A small servo for model cars has a three-core lead that leaves through a slot in its end wall. This part closes the slot round the lead and guards the lead where it bends.

- Slot: 6.2 mm wide at its foot, 3 mm high, sides leaning in by 5 degrees, upper corners R0.8. The wall is 1 mm thick. A flat cover closes the slot from below.
- Lead: three joined cores of 1.2 mm side by side at 1.2 mm pitch, joined by a 0.7 mm web. Their middle lies 1.65 mm above the slot's foot.
- It must stay put when the lead is pulled from outside or pushed in.
- Inside, a circuit board begins 1.8 mm from the wall.
- Splashes, dust and some grease. 30,000 a year.

Sealing an uneven gap between plastic and cable takes a soft part, and grease is near, so it is moulded in nitrile rubber.

The middle follows the slot's shape but is about 0.2 mm larger on every side, including below, where the cover presses on it. The rubber round the cores is 0.95 to 1.34 mm thick there, so it is squeezed by 14 to 21%, which closes it on wall and lead together.

A 1 mm flange inside stands 0.5 mm past the slot at the sides and top and holds against a pull. It leaves 0.8 mm to the board. Outside, a nose of 7.2 x 4 mm stops the part from being pushed in and covers the joint with the lower cover. It runs out 3 mm and tapers by 10 degrees, so it grows softer toward its end and spreads the lead's bend. The passage has the exact outline of the three cores.

CAD program (CadQuery, mm):

```python
"""Grommet, as it sits in the servo: +x points out through the end wall, whose outer face is at x = 20.03; the slot's foot is at z = 2.8 and its middle at y = 0."""

from math import radians, tan
import cadquery as cq

CASE_L = 40.5
CASE_W = 20
DRAFT = 0.5
SHUT_OFF = 5  # draft of notches and recesses
LOWER_SEAM = 2.8
UPPER_SEAM = 23
TAB_Z = 28
ROOM_INSET = 1.2  # from CASE_L / 2 in to the end wall's inner face, at the slot's foot
EXIT_W, EXIT_H, EXIT_R = 6.2, 3, 0.8  # notch for the grommet
FLOAT = 0.05
BOARD_T = 1
CORE_D = 1.2
LEAD_Z = LOWER_SEAM + BOARD_T + CORE_D / 2 + FLOAT
GROMMET_LIP, GROMMET_FLANGE, GROMMET_NOSE, GROMMET_SQUEEZE = 0.5, 1, 3, 0.2  # squeeze a side: 14 to 21%
LEAD_WEB = 0.7  # where the cores join
NOSE_R, NOSE_TAPER = 1.3, 10


def lean(height, degrees=DRAFT):
    return height * tan(radians(degrees))


UPPER_INSET = lean(TAB_Z - UPPER_SEAM)
LOWER_INSET = UPPER_INSET + lean(UPPER_SEAM - LOWER_SEAM)
END_FACE = CASE_L / 2 - LOWER_INSET


def notch_section(grow=0, under=0):
    """The grommet's notch, seen along x."""
    half, foot, top = EXIT_W / 2 + grow, LOWER_SEAM - under, LOWER_SEAM + EXIT_H + grow
    narrow = half - lean(top - foot, SHUT_OFF)
    return (
        cq.Sketch()
        .polygon([(-half, foot), (half, foot), (narrow, top), (-narrow, top), (-half, foot)])
        .vertices(">Y")
        .fillet(EXIT_R + grow)
        .reset()
    )


def lead_section():
    """The three joined cores, seen along x."""
    return (
        cq.Sketch()
        .rect(2 * CORE_D, LEAD_WEB)
        .push([(-CORE_D, 0), (0, 0), (CORE_D, 0)])
        .circle(CORE_D / 2)
        .reset()
        .clean()
    )


inner, outer = CASE_L / 2 - ROOM_INSET - FLOAT, END_FACE + FLOAT
wall = cq.Workplane("YZ", origin=(inner, 0, 0))
plug = wall.placeSketch(notch_section(GROMMET_SQUEEZE, under=GROMMET_SQUEEZE)).extrude(outer - inner)
flange = wall.placeSketch(notch_section(GROMMET_LIP)).extrude(-GROMMET_FLANGE)

# the nose is tapered over a greater length, then trimmed
nose_plane = cq.Workplane("YZ", origin=(outer, 0, LOWER_SEAM + EXIT_H / 2))
nose_section = (
    cq.Sketch()
    .rect(EXIT_W + 2 * GROMMET_LIP, EXIT_H + 2 * GROMMET_LIP)
    .vertices()
    .fillet(NOSE_R)
    .reset()
)
nose = (
    nose_plane.placeSketch(nose_section)
    .extrude(GROMMET_NOSE + 1, taper=NOSE_TAPER)
    .intersect(nose_plane.rect(CASE_W, CASE_W).extrude(GROMMET_NOSE))
)

lead = (
    cq.Workplane("YZ", origin=(inner - GROMMET_FLANGE, 0, LEAD_Z))
    .placeSketch(lead_section())
    .extrude(CASE_W)
)

result = plug.union(flange).union(nose).cut(lead)
```
